Behind the wheel of a massage head, six roller axles point at the centre, each held by a bearing at 20 to 28 mm radius. Their inner ends need a second support. That's this part, and it also passes the head's 20 N push rearward.

Datum: the wheel's back face, z = 0, rear negative. The axles are 4.8 mm across, lie at z = -4, every 60 degrees, end at 7.9 mm radius, rounded by 1 mm, and turn freely. Each carries a 7 mm clip from 11.4 mm outward. They are fitted from the rear, after this part. A loaded axle presses its end toward the wheel with 13 N. The wheel touches this part only with its hub, 11.5 mm across; its spokes begin at z = 0.6. They have slots from 7.4 mm radius outward, 4.3 mm wide there and 3.9 mm at 10.4 mm. A 4.8 mm main axle passes through the centre. The push goes to a beam 7.4 mm wide at z = -16.05, whose hole for the main axle has a 6.2 mm counterbore. Five a year.

The axles arrive from the rear and press toward the wheel, so each gets a fork that is open behind and closed in front. The slots are 5 mm wide, 0.2 mm over the axle, with a round end where the load lands.

Three crossed bars, 7.6 mm wide and 21.6 mm long, form all six forks. They end at 10.8 mm radius, which takes in 2.9 mm of each axle, 1.9 mm of it at full diameter, and stays 0.6 mm short of its clip. The 13 N therefore acts close to the clip's groove and bends it little. The forks stand out 5 mm beyond the wheel's hub, where the 13 N bends them with only about 3 MPa.

Three blocks on the front, 3.7 mm wide, drop into every second spoke slot and keep the forks in line. A sleeve 8.4 mm across runs back to the beam; 20 N on its end is only about 1 MPa. Its bore leaves the main axle free. The shape suits printing in PA12 powder, with no machining after.

The part in FreeCAD (millimetres):

```python
"""Spider. Hangs from the back of the wheel at z = 0. Its forks keep the roller axles in line with the spokes."""

import FreeCAD as App
import Part
from FreeCAD import Vector
from math import radians, tan

GRID = 8
BEAM_T = 7.9
AXLE_END_R = 1
RUN_D = 5  # width of the fork slots and front end of the bore, 0.2 over the axles
DRAFT = 0.7
SLOPE = tan(radians(DRAFT))
WALL = 1
LEAD_IN = 0.3
STATIONS = 6
FORK_R, FORK_W, FORK_H = 10.8, 7.6, 6.6
FORK_FROM = 5
DOG_R, DOG_L, DOG_W, DOG_H = 9.2, 2.4, 3.7, 2.5
SLEEVE_D = 8.4
WHEEL_Z = GRID / 2
LINK_Z = -2 * GRID
AXIS = Vector(0, 0, 1)


def star(depth):
    """Outline of the forks at a depth below the wheel, drawn in by the draft."""
    r = FORK_R - depth * SLOPE
    w = FORK_W / 2 - depth * SLOPE
    notch = w / tan(radians(180 / STATIONS))
    points = []
    for i in range(STATIONS):
        turn = App.Rotation(AXIS, i * 360 / STATIONS)
        for x, y in ((r, -w), (r, w), (notch, w)):
            points.append(turn.multVec(Vector(x, y, -depth)))
    return Part.makePolygon(points + points[:1])


def fork_slot():
    """Cutter along x for the inner end of a roller axle, round toward the wheel and open to the rear."""
    r = RUN_D / 2
    top = -WHEEL_Z
    bottom = WHEEL_Z - 2 * FORK_H
    a = Vector(FORK_FROM, -r, bottom)
    b = Vector(FORK_FROM, r, bottom)
    c = Vector(FORK_FROM, r, top)
    d = Vector(FORK_FROM, -r, top)
    profile = Part.Wire([
        Part.Arc(a, Vector(FORK_FROM, 0, bottom - r), b).toShape(),
        Part.LineSegment(b, c).toShape(),
        Part.Arc(c, Vector(FORK_FROM, 0, top + r), d).toShape(),
        Part.LineSegment(d, a).toShape(),
    ])
    cutter = Part.Face(profile).extrude(Vector(FORK_R, 0, 0))
    inner = [e for e in cutter.Edges if e.CenterOfMass.x < FORK_FROM + 0.01]
    return cutter.makeFillet(AXLE_END_R, inner)


def dog():
    """Dog on the x axis, with rounded corners and a lead-in."""
    block = Part.makeBox(DOG_L, DOG_W, DOG_H, Vector(DOG_R - DOG_L / 2, -DOG_W / 2, 0))
    corners = [e for e in block.Edges if abs(e.CenterOfMass.z - DOG_H / 2) < 0.01]
    block = block.makeFillet(WALL / 2, corners)
    rim = [e for e in block.Edges if e.CenterOfMass.z > DOG_H - 0.01]
    return block.makeChamfer(LEAD_IN, rim)


length = WHEEL_Z - LINK_Z - BEAM_T / 2
spider = Part.makeLoft([star(0), star(FORK_H)], True, True)
slot = fork_slot()
for i in range(STATIONS):
    spider = spider.cut(slot.rotated(Vector(0, 0, 0), AXIS, i * 360 / STATIONS))

# Three dogs that key it in the slots of the spokes
key = dog()
dogs = [key.rotated(Vector(0, 0, 0), AXIS, i * 720 / STATIONS) for i in range(STATIONS // 2)]

# Sleeve that passes the thrust on to the cross beam
sleeve_h = length - FORK_H
sleeve = Part.makeCone(SLEEVE_D / 2 - sleeve_h * SLOPE, SLEEVE_D / 2, sleeve_h, Vector(0, 0, -length))
spider = spider.multiFuse(dogs + [sleeve]).removeSplitter()
bore = Part.makeCone(RUN_D / 2 + length * SLOPE, RUN_D / 2, length, Vector(0, 0, -length))

result = spider.cut(bore)
Part.show(result)
```
